- Soft backing between a wearer's back and a 1.3 kg drive unit; straps are sewn to it.
- Datum: a point on the drive's mounting plate; x to the wearer's left, y down.
- The plate spans x = -47 to 105 and y = -85 to 174. Its edges must not touch the wearer.
- M3 screws join plate and panel at (-22, -77), (42, -77), (-22, 162) and (42, 162). Each has a spacer 6 mm across and 3 mm long. Their heads are on the wearer's side, each on a washer 12 mm across and 1 mm thick, and lie sunk in foam pads 8 mm thick that are glued to the panel.
- Four other screw tips stand 0.5 mm out of the plate, at x = 0 and y = 37.5, 62.5, 87.5 and 112.5.
- A 50 mm belt is sewn across it near y = 54, a 25 mm strap near y = -30, and a shoulder cap's rim above the plate.
- Indoor use, against clothing.
- Make 5 a year.

The panel must be soft at the wearer's side and easy to sew, yet hold screws that stay tight. Fabric 3 mm thick does the first two. For the third, the holes are 6.2 mm, so each 6 mm spacer passes through and the screw tightens on metal instead of on cloth that creeps. The 12 mm washer under its head is wider than the hole, and keeps the cloth on.

The same 6.2 mm holes are repeated at the four screw tips, which then end inside the panel's thickness and can't rub through.

The outline runs about 3 mm past the plate at the sides, and 7 mm below it, so the metal edge stays covered. At the top it carries on to y = -140, 55 mm above the plate, which leaves cloth for the shoulder cap's seam. Corners are rounded by 14 to 90 mm, so none can curl or dig in.

It is one flat blank. A laser cuts outline and eight holes in the same run, which keeps them in line with the plate without a tool.

The part in CadQuery (millimetres):

```python
"""Back panel. x and y are the brief's; z = 0 is the wearer's side, and the drive's plate lies on z = 3."""

import cadquery as cq

CLOTH_HOLE = 6.2
PANEL_T = 3
# corners (x, y, radius)
PANEL_EDGE = [(-75, -140, 20), (50, -140, 20), (108, -10, 40), (108, 181, 14), (-50, 181, 14), (-50, -40, 90), (-75, -96, 30)]
PAD_AT = [(10, -77), (10, 162)]
PAD_SCREWS = (-32, 32)
RAIL_FROM = 30
RAIL_L = 90
RAIL_PITCH = 25

PANEL_SCREWS = [(x + dx, y) for x, y in PAD_AT for dx in PAD_SCREWS]
RAIL_SCREWS = [(0, RAIL_FROM + RAIL_L / 2 + (k - 1.5) * RAIL_PITCH) for k in range(4)]

panel = cq.Workplane("XY").polyline([(x, y) for x, y, _ in PANEL_EDGE]).close().extrude(PANEL_T)

for x, y, radius in PANEL_EDGE:
    corner = cq.selectors.NearestToPointSelector((x, y, PANEL_T / 2))
    panel = panel.edges("|Z").edges(corner).fillet(radius)

panel = (
    panel.faces(">Z")
    .workplane(origin=(0, 0, PANEL_T))
    .pushPoints(PANEL_SCREWS + RAIL_SCREWS)
    .hole(CLOTH_HOLE)
)

result = panel
```
